The sliding door of a dye mixer trips a small lever switch beside its end post. This piece holds the switch.

Datum: the post's inner face, on its centreline, level with the switch's underside; x along the post's width, y inward, z up.

- Post: 20 mm wide, with M4 screws at z 19 and 37, nuts on the inside.
- Switch: 15.9 mm in x, 27.8 in y, 10.3 high, centred at y 18. Its M3 screws stand upright at (−5.15, 6.9) and (5.15, 29.1), with nuts underneath.
- Lever: runs along the switch's −x side from y 28, and out through a notch in the post's edge to y −7. Pressed, it lies at x −9.5 to −10, z 3 to 7.
- The deck is 10 mm below the datum. Removable discs begin at y 36 and must lift straight past.
- The door pushes the lever with a few newtons; the machine shakes at 8 Hz.
- Dye splashes and wet cleaning. 40 a year.

An angle does this: a leg on the post and a shelf under the switch. At this volume a laser-cut blank with one bend needs no tool. I use 2 mm 304, which takes splashes without a coating and is stiff for so small a switch.

The switch begins 4.1 mm from the post. The leg is 2 mm thick and the inside bend radius 2 mm, so the curve ends at 4.0 mm and the switch lies flat. One of its holes is close to the bend and would be pulled out of round, so both are drilled after bending.

The leg is 16 mm wide, inside the post's 20, so the pressed lever passes it with 1.5 mm to spare, and it rises past both M4 screws. The shelf widens to 24 mm under the switch and ends at 33 mm, 3 mm short of the discs. Below it, 8 mm remain over the deck for the M3 nuts.

The model, in CadQuery:

```python
"""Switch bracket. x along the post's width, y inward from the post, z up from the shelf's underside, 2 below the brief's datum. POST_SCREW_Z and SHELF_Z are heights above the table."""

import cadquery as cq

POST_SCREW_Z = (179, 197)
SHELF_Z, SHELF_T, SHELF_W = 158, 2, 24
SHELF_L, SHELF_LEG_W, SHELF_LEG_H = 33, 16, 47
SHELF_PAD = (SHELF_W, SHELF_L - 3 * SHELF_T, 2)
SWITCH_OUT = 18
SWITCH_HOLES = ((-5.15, 11.1), (5.15, -11.1))
CLEAR = {2.5: 2.9, 3: 3.4, 4: 4.5, 5: 5.5, 6: 6.6, 8: 9, 12: 13}

pad_w, pad_l, pad_r = SHELF_PAD
pad = (
    cq.Workplane("XY", origin=(0, SHELF_L - pad_l / 2, 0))
    .rect(pad_w, pad_l)
    .extrude(SHELF_T)
    .edges("|Z")
    .fillet(pad_r)
)

bracket = (
    cq.Workplane("YZ")
    .polyline([(0, 0), (SHELF_L, 0), (SHELF_L, SHELF_T), (SHELF_T, SHELF_T), (SHELF_T, SHELF_LEG_H), (0, SHELF_LEG_H)])
    .close()
    .extrude(SHELF_LEG_W / 2, both=True)
    .edges(cq.selectors.NearestToPointSelector((0, SHELF_T, SHELF_T)))
    .fillet(SHELF_T)
    .edges(cq.selectors.NearestToPointSelector((0, 0, 0)))
    .fillet(2 * SHELF_T)
    .union(pad)
)
bracket = (
    bracket.copyWorkplane(cq.Workplane("XY", origin=(0, SWITCH_OUT, SHELF_T)))
    .pushPoints([(x, -y) for x, y in SWITCH_HOLES])
    .hole(CLEAR[3], SHELF_T)
)
bracket = (
    bracket.copyWorkplane(cq.Workplane("XZ"))
    .pushPoints([(0, z - SHELF_Z) for z in POST_SCREW_Z])
    .hole(CLEAR[4], SHELF_T)
)

result = bracket
```
